A prosthetic foot needs a soft heel that cushions each footfall. Design the cushion that lies hidden inside it.

- Datum: floor z = 0, pylon axis x = y = 0, toes toward +x.
- Above it is an aluminium keel, which starts at x = −33, 34 wide, and narrows from x = 22 to 28 at x = 38. It is flat at z = 40; from about x = 6 its underside curves down toward z = 11 at x = 69.
- Below it is a 4 mm sole, with its upper face at z = 4 and a 24 mm hole on the pylon's axis, which a soft plug shuts.
- Around it is a firmer foam body, whose heel ends at x = −55 and is about 60 wide.
- The foot bolt goes in from below along the pylon's axis, with a 20 mm washer, and must stay reachable for a change of foot.
- Under 1,000 N at heel contact it should sink at least 8 mm, once a second for years.
- 300 a year, all alike.

To sink 8 mm or more without bottoming, the cushion uses the whole height between sole and keel, 36 mm. In plan it is a tongue from x = −37 to 38, 44 wide, round at the rear like the heel. Less the bolt's tunnel that is about 2,550 mm² at the sole, but the keel covers only about 1,900 of it, so 1,000 N press it with 0.39 MPa at the sole and 0.53 under the keel. Polyurethane foam of 0.33 g/cm³, softer than the body round it, should then sink 10 to 14 mm; that needs a test, with the load at the rear, where heel contact presses hardest.

It is poured in a shut two-part mould that parts at the underside, so the sides have 2° of draft. The front of its top follows the keel's curve and lies against it. The tunnel for the bolt narrows from 24 mm at the sole to 22.7 at the keel, which still passes the 20 mm washer.

CAD program (build123d, mm):

```python
"""Heel wedge."""

import math
from build123d import *

ANKLE_Z = 54.5  # centre of the ankle joint
ANKLE_PLATE_Z = 13.5  # from there up to the top of the steel plate that lies on the keel
CAP_Z = ANKLE_Z + ANKLE_PLATE_Z  # top of that plate
FOOT_PLATE_X = (-20, 28)
FOOT_PLATE_T = 5
KEEL_TOP = CAP_Z - FOOT_PLATE_T
KEEL_REAR_X, KEEL_HEEL_Z = -33, 40
KEEL_TAIL_T, KEEL_TAIL_BLEND = (3, 8), 9  # the ledge over the heel wedge, at its tip and its root
KEEL_RAMP_X = (20, 69)
KEEL_SOLE_Z = 11
KEEL_INSTEP = (88, 24)
KEEL_NOSE_X = 134
KEEL_NOSE_Z = 18
KEEL_NOSE_R = 1.5
KEEL_BLEND = 50
ROCKER_X, ROCKER_R = 100, 200  # from this x the keel's underside curves up toward the toes, on this radius
SOLE_T = 4
WEDGE_X, WEDGE_W, WEDGE_NOSE_R, FOAM_DRAFT = (-37, 38), 44, 14, 2
PLUG_D = 24


def leg(hypotenuse, other):
    return math.sqrt(max(hypotenuse**2 - other**2, 0))


def corners_at(sketch, *points):
    return [v for v in sketch.vertices() if any(math.dist((v.X, v.Y), at) < 0.01 for at in points)]


def keel_profile():
    rocker = [(x, KEEL_SOLE_Z + ROCKER_R - leg(ROCKER_R, x - ROCKER_X)) for x in (ROCKER_X, (ROCKER_X + KEEL_NOSE_X) / 2, KEEL_NOSE_X)]
    tail, arch, chin = (FOOT_PLATE_X[0], KEEL_HEEL_Z + KEEL_TAIL_T[1]), (KEEL_RAMP_X[0], KEEL_HEEL_Z), (KEEL_RAMP_X[1], KEEL_SOLE_Z)
    with BuildSketch() as profile:
        with BuildLine():
            Polyline(
                rocker[-1], (KEEL_NOSE_X, KEEL_NOSE_Z), KEEL_INSTEP, (FOOT_PLATE_X[1], KEEL_TOP), (FOOT_PLATE_X[0], KEEL_TOP), tail,
                (KEEL_REAR_X, KEEL_HEEL_Z + KEEL_TAIL_T[0]), (KEEL_REAR_X, KEEL_HEEL_Z), arch, chin, rocker[0],
            )
            ThreePointArc(*rocker)
        make_face()
        fillet(profile.vertices().group_by(Axis.X)[-1], KEEL_NOSE_R)
        fillet(corners_at(profile, KEEL_INSTEP, arch), KEEL_BLEND)
        fillet(corners_at(profile, tail, chin), KEEL_TAIL_BLEND)
    return profile.sketch


def tongue(rear, front, width, corner):
    """An outline that is round at the rear and has rounded corners at the front."""
    with BuildSketch() as outline:
        with Locations((rear + width / 2, 0)):
            Rectangle(front - rear - width / 2, width, align=(Align.MIN, Align.CENTER))
            fillet(outline.vertices().group_by(Axis.X)[-1], corner)
            Circle(width / 2)
    return outline.sketch


def wedge_blank():
    keel = keel_profile()
    with BuildPart() as blank:
        extrude(Plane.XY.offset(SOLE_T) * tongue(*WEDGE_X, WEDGE_W, WEDGE_NOSE_R), KEEL_HEEL_Z - SOLE_T, taper=FOAM_DRAFT)
        extrude(Plane.XZ * keel, WEDGE_W, both=True, mode=Mode.SUBTRACT)
    return blank.part


def bolt_tunnel():
    with BuildPart() as tunnel:
        with BuildSketch(Plane.XY.offset(SOLE_T)):
            Circle(PLUG_D / 2)
        extrude(amount=KEEL_HEEL_Z - SOLE_T, taper=FOAM_DRAFT / 2)
    return tunnel.part


with BuildPart() as wedge:
    add(wedge_blank())
    add(bolt_tunnel(), mode=Mode.SUBTRACT)

result = wedge.part
```
